A strainer for lab bottles has two hose connections, one for a pump and one for liquid. The same part serves both, so 100,000 are needed a year.

- Sockets, in rigid polystyrene, measured from each mouth: 7.08 mm wide and 7.4 mm deep for liquid, 7.14 mm wide and 14.5 mm deep for air. Both narrow by 0.06 mm per mm, and vary by ±0.05 mm.
- It must seal and hold when pushed in by hand, and pull out again to vent the bottle.
- Hoses: 6 to 9 mm bore, pushed on with up to 35 N. A hose may drag sideways at the tip with 10 N.
- The air side holds a soft fibre plug, 5 mm across and 10 mm long, which suction draws toward the hose.
- Clear passage of 4 mm for the liquid.
- Watery liquids, 30 kPa suction, 4 to 40 °C, gamma sterilised, no glue.

HDPE is softer than the polystyrene sockets, so the connector takes up most of the squeeze. Injection moulding along the axis, parted at the shoulder, keeps seams off both sealing faces.

The shank is 7.4 mm at the shoulder and narrows by 0.06 mm per mm, as the sockets do. Each side slopes by only 0.03, well below friction, so it locks. It wedges with the shoulder 3.5 to 4.5 mm clear of the socket. If both parts are 0.05 mm loose, it goes 1.7 mm deeper and still doesn't land.

Five 5 mm steps grow from 7 to 10.8 mm and stretch hoses of 6 to 9 mm. They only grow toward the shoulder, so they leave the mould freely.

The bore widens from 4.5 mm toward the shank, where the plug goes in. A 4 mm tip stops the plug. With 10 N at the tip, 30 mm from the liquid socket's grip, the shank bends at about 12 MPa, within HDPE's strength.

The part in OpenSCAD (millimetres):

```openscad
// Hose connector.

$fn = 96;

DRAFT = 0.6;  // degrees, on the long bore
LEAN = tan(DRAFT);
EASE = 0.05;  // the draft of a short wall, in mm
STEP_DS = [10.8, 9.8, 8.8, 7.9, 7];  // barb for hoses of 6 to 9 bore
STEP_L = 5;
STEP_TAPER = 0.3;
SHANK_D = 7.4;
SHANK_L = 11.5;
SHANK_TAPER = 0.06;
NOSE_L = 0.5;  // leads the shank in
NOSE_IN = 0.2;
BORE_D = 4;  // the plug goes in through the shank, and suction draws it against the narrower tip
PLUG_SEAT_D = 4.5;
TIP_L = 1;
BARB_L = STEP_L * len(STEP_DS);
PLUG_SEAT_Z = BARB_L - TIP_L;

function unit(v) = v / norm(v);

// The arc that rounds corner p between its neighbours a and b
function fillet(a, p, b, radius, n = 24) =
    let (
        u = unit(a - p),
        v = unit(b - p),
        half = acos(u * v) / 2,
        centre = p + unit(u + v) * radius / sin(half),
        from = p + u * radius / tan(half) - centre,
        to = p + v * radius / tan(half) - centre,
        sweep = 180 - 2 * half
    )
    [for (i = [0 : n])
        centre + (from * sin(sweep * (1 - i / n)) + to * sin(sweep * i / n)) / sin(sweep)];

function point(corner) = [corner[0], corner[1]];

// A section to revolve about Z. A corner is [r, z] or [r, z, fillet radius].
module half_section(corners) {
    n = len(corners);
    polygon([for (i = [0 : n - 1])
        each len(corners[i]) == 3
            ? fillet(point(corners[(i + n - 1) % n]), point(corners[i]),
                     point(corners[(i + 1) % n]), corners[i][2])
            : [corners[i]]]);
}

nose_r = (SHANK_D - SHANK_TAPER * (SHANK_L - NOSE_L)) / 2;
steps = [for (k = [0 : len(STEP_DS) - 1])
    each [[STEP_DS[k] / 2, k * STEP_L], [(STEP_DS[k] - STEP_TAPER) / 2, (k + 1) * STEP_L]]];
last = len(steps) - 1;

// Taper shank, five steps, and a bore that narrows to the plug's seat behind the tip
rotate_extrude()
    half_section([
        [PLUG_SEAT_D / 2 + (PLUG_SEAT_Z + SHANK_L) * LEAN, -SHANK_L],
        [nose_r - NOSE_IN, -SHANK_L],
        [nose_r, NOSE_L - SHANK_L],
        [SHANK_D / 2, 0, 0.4],
        for (i = [0 : last - 1]) steps[i],
        [steps[last][0], steps[last][1], 0.4],
        [BORE_D / 2 + EASE, BARB_L, 0.4],
        [BORE_D / 2, PLUG_SEAT_Z],
        [PLUG_SEAT_D / 2, PLUG_SEAT_Z]
    ]);
```
